Partition in a robot vacuum's dust bin, between the dust and the fan. It holds the filter.

- Datum: the fan's axis.
- Bin: floor 27.1 mm below, lid 27.5 mm above, side walls 86.3 mm out at the floor and 86.9 mm at the lid. The walls have upright grooves 2.6 mm wide; their rear lips run nearly to the lid, their front lips end 10 mm above the floor. Ribs across the floor, 2.5 mm high, and under the lid, 2 mm high, stand in front of the partition and behind it.
- Behind: the fan, 2 mm from the partition, sealed by a foam ring 42 mm across with a 30 mm eye.
- In front: a paper filter, 100 x 40 x 9 mm with a 4 mm frame, centred on the axis and changed by hand from the front. It seals on foam 3 mm wide and 3 mm thick.
- A mesh frame covers the filter and reaches 1 mm in behind the rim. Its two hooks, 6 mm wide, grip at the filter's ends, 8 mm behind the rim.
- Two 1.4 mm leads pass at 80.5 mm to either side, 24.7 mm up.
- Fingers must not reach the fan.
- Pressure: 2,200 Pa.
- 100,000 a year.

With a blocked inlet the fan's suction fills the dust side, and the air behind pushes the whole partition forward: 2,200 Pa on 173 x 54.5 mm is 21 N. A 2.4 mm ABS plate, held by the ribs in front of it on floor and lid and stiffened by the filter's box, takes that. It is injection moulded.

- The box is 14.1 mm deep: 4.1 mm of air space, 9 mm of filter and 1 mm for the mesh frame's lip.
- The filter stops 2.1 mm above its ledge, which squeezes the 3 mm foam by 30%.
- The ledge is cored from behind, except where the fan's ring seals, so that it doesn't sink.
- Four ribs back the pleats and lead the air to the 30 mm eye. Four bars across the eye keep fingers out: 1.4 mm wide, 6.3 mm from centre to centre and centred on the axis, they leave 4.9 mm. Two bars, 10 mm from centre to centre, would leave gaps of 8.6 and 9.3 mm, which let a child's finger through, and the fan's wheel turns 4 mm behind them.
- A ridge 0.7 mm high at each end catches a hook. These two undercuts need small slides in the mould; in return the filter changes without tools.
- Slots open at the top let the leads be laid in, not threaded.

The model, in build123d:

```python
"""Filter wall. y points up, with the fan's axis at x = 0, y = 40.5; z points forward from the rear face."""

import math
from build123d import *

WALL = 2.4
DRAFT = 0.6
UNDER = 11
FLOOR = UNDER + WALL
BAY_X = 78
BAY_Y = 1.5
BAY_FLARE = 0.131
BIN_GAP = 0.6
BIN_TOP = 68
WIRE_X = 80.5
WIRE_Z = 65.2
FILTER_WALL_Y = 83
FILTER_L = 100
FILTER_H = 40
FILTER_T = 9
LEDGE = 2
LEDGE_W = 4.6
PLENUM = 4.1
POCKET_DEPTH = PLENUM + FILTER_T + 1
RIDGE_DEPTH, RIDGE_H, RIDGE_W = 8, 0.8, 6  # the mesh frame clicks over two ridges
BLOWER_Z = 40.5
BLOWER_EYE = 30
BLOWER_GASKET_D = 42
ALONG_Y = Plane((0, 0, 0), x_dir=(-1, 0, 0), z_dir=(0, 1, 0)).location  # a sketch in -x and z, drawn along y


def lean(height):
    return height * math.tan(math.radians(DRAFT))


def bay_x(y):
    return BAY_X + BAY_FLARE * (y - BAY_Y)


def outline(points):
    """A closed outline; a third number rounds that corner."""
    with BuildSketch() as sketch:
        Polygon(*[p[:2] for p in points], align=None)
        for x, y, *radius in points:
            if radius and radius[0]:
                fillet(sketch.vertices().sort_by_distance((x, y, 0))[0], radius[0])
    return sketch.sketch


def symmetric(half):
    return outline([*half, *[(-x, *rest) for x, *rest in reversed(half)]])


def rect(x0, x1, y0, y1, r=0):
    return outline([(x0, y0, r), (x1, y0, r), (x1, y1, r), (x0, y1, r)])


def oval(length, width, at=(0, 0), angle=0):
    with BuildSketch() as sketch:
        with Locations(at):
            SlotOverall(length, width, rotation=angle)
    return sketch.sketch


def drafted(sketch, z0, z1, draft=DRAFT):
    """The sketch laid at z0 and extruded to z1, narrowing by the draft."""
    solid = Solid.extrude(sketch.face(), (0, 0, abs(z1 - z0)))
    if draft:
        solid = solid.draft(solid.faces().sort_by(Axis.Z)[1:-1], Plane.XY, draft)
    return Pos(0, 0, z0) * (solid if z1 > z0 else solid.mirror(Plane.XY))


def straight(sketch, z0, z1):
    return drafted(sketch, z0, z1, 0)


def turned(profile, at=(0, 0)):
    """A profile of radii and heights, revolved about the z axis."""
    return Pos(*at) * Solid.revolve(Plane.XZ * outline(profile).face(), 360, Axis.Z)


def boss(d, z0, z1, at=(0, 0), draft=DRAFT):
    """Round, d across at its free end z1, and wider toward its root z0."""
    return turned([(0, z0), (d / 2 + abs(z1 - z0) * math.tan(math.radians(draft)), z0), (d / 2, z1), (0, z1)], at)


def rod(d, z0, z1, at=(0, 0)):
    return boss(d, z0, z1, at, 0)


def both(*solids):
    return [*solids, *[solid.mirror(Plane.YZ) for solid in solids]]


def cut(solids):
    add(solids, mode=Mode.SUBTRACT)


def bin_width(y, z):
    """Half the width inside the bin; here y runs rearward and z up."""
    return bay_x(y) - BIN_GAP - 1.8 + lean(z - UNDER)


def filter_box(grow):
    return -FILTER_L / 2 - grow, FILTER_L / 2 + grow, BLOWER_Z - FILTER_H / 2 - grow, BLOWER_Z + FILTER_H / 2 + grow, max(3 + grow, 1)


def filter_plan(grow):
    return rect(*filter_box(grow))


POCKET_RIM = 1.7 - lean(POCKET_DEPTH)
POCKET_END = FILTER_L / 2 + POCKET_RIM

low, high = [bin_width(FILTER_WALL_Y, z) - 0.15 for z in (FLOOR, BIN_TOP)]
with BuildPart() as wall:
    extrude(symmetric([(low, FLOOR), (high, BIN_TOP - 0.05)]), amount=WALL)
    add(drafted(filter_plan(1.7), WALL, WALL + POCKET_DEPTH))
    # The filter's pocket, and a ledge for its gasket that is cored from behind
    cut([drafted(filter_plan(0.25), WALL + POCKET_DEPTH, WALL + LEDGE), straight(filter_plan(-LEDGE_W), WALL, WALL + LEDGE)])
    groove = straight(filter_plan(-0.2), 0, LEDGE) - straight(filter_plan(-3), 0, LEDGE)
    cut(groove - rod(BLOWER_GASKET_D + 2, 0, LEDGE, (0, BLOWER_Z)))
    add(both(*[drafted(rect(20, FILTER_L / 2 - 7, BLOWER_Z + v - 0.7, BLOWER_Z + v + 0.7), WALL, WALL + PLENUM) for v in (-5, 5)]))  # back the pleats, and lead the air to the eye
    crest = WALL + POCKET_DEPTH - RIDGE_DEPTH
    ridge = [(-0.5, 1.8), (0, 1.8), (RIDGE_H, 0.4), (RIDGE_H, -0.3), (-0.5, -0.3)]
    add(both(ALONG_Y * straight(outline([(POCKET_END + x, crest + z) for x, z in ridge]), BLOWER_Z - RIDGE_W / 2 - 1, BLOWER_Z + RIDGE_W / 2 + 1)))
    cut(rod(BLOWER_EYE, 0, WALL, (0, BLOWER_Z)))
    add([straight(rect(-BLOWER_EYE / 2 - 1, BLOWER_EYE / 2 + 1, BLOWER_Z + v - 0.7, BLOWER_Z + v + 0.7), 0, WALL) for v in (-9.45, -3.15, 3.15, 9.45)])  # finger guard, with gaps of 4.9
    cut(both(straight(oval(8, 1.4, (WIRE_X, WIRE_Z + 3.3), 90), 0, WALL)))  # the blower's leads are laid in from above

result = wall.part
```
